- Keeps a toothed belt from running off its pulley, and sets the distance from the pulley's teeth to the bearing.
- Datum: the end face of the toothed part, which is 40.2 mm across its tips.
- Slides over a 30 mm journal; the bearing's inner ring, 35.2 mm outside, is pressed up against it 4.5 mm from the datum. The bearing's seal and outer ring don't turn with it.
- The belt is 25 wide on a 27 wide pulley, and 43.3 across its back.
- Pulley, flanges and bearings are pushed together through a 47 mm bore.
- Up to 1,400 rpm; the belt's edge rubs lightly. Oil mist.
- 800 a year.

Two jobs meet in one ring: a thin disc guides the belt, and a collar behind it spaces the bearing. Both are turned and parted from 6061-T6 bar in one piece, then finished on the belt's side.

The disc is 45 mm across. It stands 0.8 mm above the belt's back and still passes the 47 mm bore with 1 mm all round. It is 1.5 mm thick, and its face leans back 0.5 mm from 41 mm outward, so that the belt's edge is led in and not cut.

The collar is 34 mm outside, less than the inner ring's 35.2, so it can't touch the seal. Total length is the 4.5 mm asked for. The bore is 30.06, to slide on by hand, and a 0.8 mm bevel at its belt end clears the corner that the turning tool leaves on the journal.

CAD program (FreeCAD, mm):

```python
"""Pulley flange. Guides the belt, and spaces the bearing's inner ring from the teeth."""

import FreeCAD as App
import Part
from FreeCAD import Vector

BREAK = 0.5
BEARING_BORE = 30
BEARING_X = 18
PULLEY_W = 27
FLANGE_D, FLANGE_T, FLANGE_FLAT_D, FLANGE_RELIEF, SPACER_D = 45, 1.5, 41, 0.8, 34
FLANGE_BORE = BEARING_BORE + 0.06


def turned(*outline):
    """A half section of (radius, height) points, to be revolved about z."""
    points = [Vector(r, 0, z) for r, z in outline]
    return Part.Face(Part.makePolygon(points + points[:1]))


bore, length = FLANGE_BORE / 2, BEARING_X - PULLEY_W / 2
half = turned((bore + FLANGE_RELIEF, 0), (FLANGE_FLAT_D / 2, 0), (FLANGE_D / 2, BREAK), (FLANGE_D / 2, FLANGE_T), (SPACER_D / 2, FLANGE_T),
              (SPACER_D / 2, length), (bore, length), (bore, FLANGE_RELIEF))
flange = half.revolve(Vector(0, 0, 0), Vector(0, 0, 1), 360)

result = flange
Part.show(result)
```
